- Injection site in the left thigh of a life-size manikin. Students push needles into it, and it is replaced when worn.
- It fills an opening in a hollow vinyl thigh with a 5 mm wall. Opening: 132 mm along the leg, 82 mm round it, corners 36 mm.
- Centre of the opening: 190 mm below the hip's centre, turned 62 degrees from the front toward the outside.
- The thigh there is an oval about 145 mm wide and 154 mm deep, and empty behind the opening.
- The surface should run on flush with the thigh.
- It must stay in under a thumb's push, yet come out by hand, because the hip's nut is reached through the same opening.
- 400 a year.

Needles ask for something that closes after them and feels like muscle under skin. Self-skinning foam gives both in one moulding, parted at its back.

The outer face follows the thigh's own surface. The edge is 0.2 mm larger than the opening all round, so the seam stays shut.

A thumb would push a shallow pad into the hollow leg. So a stem, 100 x 66 mm at its root, runs right across and stands on the far wall. It narrows by 4 degrees a side, which frees it from the mould and guides it in. A lip 2.5 mm wide catches under the rim and keeps the pad from falling out. The foam gives enough for a hand to pull the lip past the edge.

The part in CadQuery (millimetres):

```python
"""Left thigh pad.

The leg's figures count from the hip's centre, with X toward the head and Z toward the front.
The finished pad has its origin over the middle of the opening, 78 mm out from the leg's axis, with X toward the hip and Z out of the leg.
"""

import math
import cadquery as cq

LEFT = -1
LEG_WALL = 5
HIP_R = 72
LEG = [(-790, 32, -35, 34, 0, 2.5), (-754, 35, -35, 34, 0, 2.5), (-720, 35, -36, 36, 0, 2.3), (-662, 40, -44, 44, 0, 2.2), (-595, 48, -62, 46, -8, 2.2),
       (-520, 54, -69, 43, -16, 2.2), (-450, 51, -60, 41, -20, (2.2, 2.6)), (-403, 50, -53, 41, -20, (2.2, 3.2)), (-373, 50, -53, 40, -20, (2.2, 3.2)),
       (-330, 55, -60, 46, -14, (2.2, 2.6)), (-240, 67, -76, 72, -4, 2.2), (-160, 74, -79, 76, 0, 2.1), (-80, 71, -72, 72, 0, 2), (-10, 67, -67, 67, 0, 2)]
THIGH_PAD, THIGH_PAD_X, THIGH_PAD_TURN, THIGH_PAD_DEPTH = (132, 82, 36), -190, 62, 32
PAD_LIP, PAD_DRAFT, THIGH_PAD_STEM = 2.5, 4, (100, 66, 30)
FRICTION_SQUEEZE = 0.2


def filled(row):
    """A row with all its figures: x, half width, back, front, widest line, fullness in front and behind."""
    *rest, full = row
    return (*rest, *(full if isinstance(full, tuple) else (full, full)))


def running(steps):
    """The distance run at the start and after each step."""
    run = [0]
    for step in steps:
        run.append(run[-1] + step)
    return run


def step_at(run, s):
    """The number of the step in which the distance s falls."""
    return min(sum(r <= s for r in run), len(run) - 1) - 1


def stations(rows, count):
    """Evenly spaced rows on fair curves through the given ones."""
    rows = [filled(r) for r in rows]
    steps = [math.hypot(b[0] - a[0], max(abs(v - u) for u, v in zip(a[1:4], b[1:4]))) for a, b in zip(rows, rows[1:])]
    rates = [[(v - u) / h for u, v in zip(a, b)] for a, b, h in zip(rows, rows[1:], steps)]
    slopes = [rates[0], *([2 * p * q / (p + q) if p * q > 0 else 0 for p, q in zip(a, b)] for a, b in zip(rates, rates[1:])), rates[-1]]
    run, out = running(steps), []
    for i in range(count):
        s = run[-1] * i / (count - 1)
        k = step_at(run, s)
        t, h = (s - run[k]) / steps[k], steps[k]
        out.append([(1 + 2 * t) * (1 - t) ** 2 * a + t * (1 - t) ** 2 * h * p + t * t * (3 - 2 * t) * b + t * t * (t - 1) * h * q
                    for a, b, p, q in zip(rows[k], rows[k + 1], slopes[k], slopes[k + 1])])
    return out


def ring(row, around):
    """Points round one section, from the middle of the back; around gives their number on a rear and on a front quarter."""
    x, half, back, front, mid, full_front, full_back = row
    side = []
    for high, power, count, start in ((back - mid, full_back, around[0], 90), (front - mid, full_front, around[1], 0)):
        fine = []
        for k in range(91):
            t = math.radians(abs(start - k))
            r = (math.cos(t) ** power + math.sin(t) ** power) ** (1 / power)
            fine.append((half * math.cos(t) / r, mid + high * math.sin(t) / r))
        run = running(map(math.dist, fine, fine[1:]))
        for k in range(count):
            s = run[-1] * k / count
            i = step_at(run, s)
            side.append([u + (v - u) * (s - run[i]) / (run[i + 1] - run[i]) for u, v in zip(fine[i], fine[i + 1])])
    return [cq.Vector(x, y, z) for y, z in (*side, (0, front), *((-y, z) for y, z in side[:0:-1]))]


def levelled(points):
    """The points of an end section, laid into one plane."""
    centre = sum(points, cq.Vector()) * (1 / len(points))
    normal = sum(((a - centre).cross(b - centre) for a, b in zip(points, points[1:] + points[:1])), cq.Vector()).normalized()
    return [p - normal * (p - centre).dot(normal) for p in points]


def skin(rows, wall=0, count=24, around=(6, 6)):
    """A smooth solid lofted along X through rows; with wall it is the room inside."""
    net = [ring(r, around) for r in stations(rows, count)]
    n = len(net[0])
    if wall:
        net = [[p - (r[(j + 1) % n] - r[j - 1]).cross(net[min(i + 1, count - 1)][j] - net[max(i - 1, 0)][j]).normalized() * wall
                for j, p in enumerate(r)] for i, r in enumerate(net)]
    net = [levelled(net[0]), *net[1:-1], levelled(net[-1])]
    return cq.Solid.makeLoft([cq.Wire.assembleEdges([cq.Edge.makeSpline(r, periodic=True, parameters=list(range(n + 1)))]) for r in net])


def rounded(width, height, radius, grow=0):
    """The outline of a rounded window, grown by that much all round."""
    return cq.Sketch().rect(width + 2 * grow, height + 2 * grow).vertices().fillet(radius + grow).reset()


def leg_skin(wall):
    return skin(LEG, wall, count=44, around=(7, 8))


# The injection pad's opening, with Z out of the leg
turn = math.radians(90 - LEFT * THIGH_PAD_TURN)
pad = cq.Vector(0, math.cos(turn), math.sin(turn))
opening = cq.Plane(cq.Vector(THIGH_PAD_X, 0, 0) + pad * (HIP_R + 6), cq.Vector(1, 0, 0), pad)
here = cq.Location(opening).inverse

stem = (
    cq.Workplane(cq.Plane((0, 0, -THIGH_PAD_DEPTH), (1, 0, 0), (0, 0, -1)))
    .placeSketch(rounded(*THIGH_PAD_STEM))
    .extrude(2 * HIP_R, taper=PAD_DRAFT)
)
core = (
    cq.Workplane("XY")
    .placeSketch(rounded(*THIGH_PAD, grow=PAD_LIP))
    .extrude(-THIGH_PAD_DEPTH)
    .union(stem)
    .intersect(cq.Workplane(obj=leg_skin(LEG_WALL - FRICTION_SQUEEZE).moved(here)))
)
foam = (
    cq.Workplane("XY")
    .placeSketch(rounded(*THIGH_PAD, grow=FRICTION_SQUEEZE))
    .extrude(-THIGH_PAD_DEPTH)
    .intersect(cq.Workplane(obj=leg_skin(0).moved(here)))
    .union(core)
)

result = foam
```
